The height of a punching head over its die is set once for each printer by what lies between the head and the plate from which it hangs, anywhere from 0.3 to 1.7 mm and nominally 1 mm. Both faces are flat and overlap from 65 mm left to 25 mm right of the punch and from the head's front edge to 10 mm behind it, and three M4 screws pass through 5 mm behind that edge, at 56 and 19 mm left and 19 mm right. The fitter should change the setting with the screws only slackened, working from behind, where there is free space; each of the 40 heads built a year needs one fitted, and 20 N of punching force passes through it.

A plain shim gives a height that can't drift, and a set of gauges covers the range. I cut it by laser from 1 mm 304 stainless sheet, which is sold in fine steps of thickness and does not rust between the clamped faces. The other settings use the same outline in other gauges.

It fills the 90 mm width of the joint, so the head can't tilt on it. The three holes are slots 4.5 mm wide that open at the front edge and end 7.25 mm behind it. With the screws slack, the shim slides out to the rear past them.

It is 14 mm deep where the faces overlap by 10, so 4 mm stands out behind as a grip. Tumbling removes burrs, which would falsify the height.

CAD program (FreeCAD, mm):

```python
"""Head shim. Its slots open to the front: it is drawn out to the rear once the three screws are slack."""

import FreeCAD as App
import Part
from FreeCAD import Vector

CLEAR = {2.5: 2.9, 3: 3.4, 4: 4.5, 5: 5.5, 6: 6.6}  # clearance holes
SHIM_T, SHIM_D = 1, 14  # sets the stroke down to the die: changed for one of 0.3 to 1.7 to suit
HANGER_T = 10
HANGER_NECK = (-65, 25)
HANGER_SCREW_X = (-56, -19, 19)


def slot(x):
    r, y = CLEAR[4] / 2, HANGER_T / 2
    end = Part.Arc(Vector(x + r, y, 0), Vector(x, y + r, 0), Vector(x - r, y, 0)).toShape()
    sides = Part.makePolygon([Vector(x - r, y, 0), Vector(x - r, -y, 0), Vector(x + r, -y, 0), Vector(x + r, y, 0)])
    return Part.Face(Part.Wire([end] + sides.Edges)).extrude(Vector(0, 0, SHIM_T))


shim = Part.makeBox(HANGER_NECK[1] - HANGER_NECK[0], SHIM_D, SHIM_T, Vector(HANGER_NECK[0], 0, 0))
shim = shim.cut([slot(x) for x in HANGER_SCREW_X])

result = shim
Part.show(result)
```
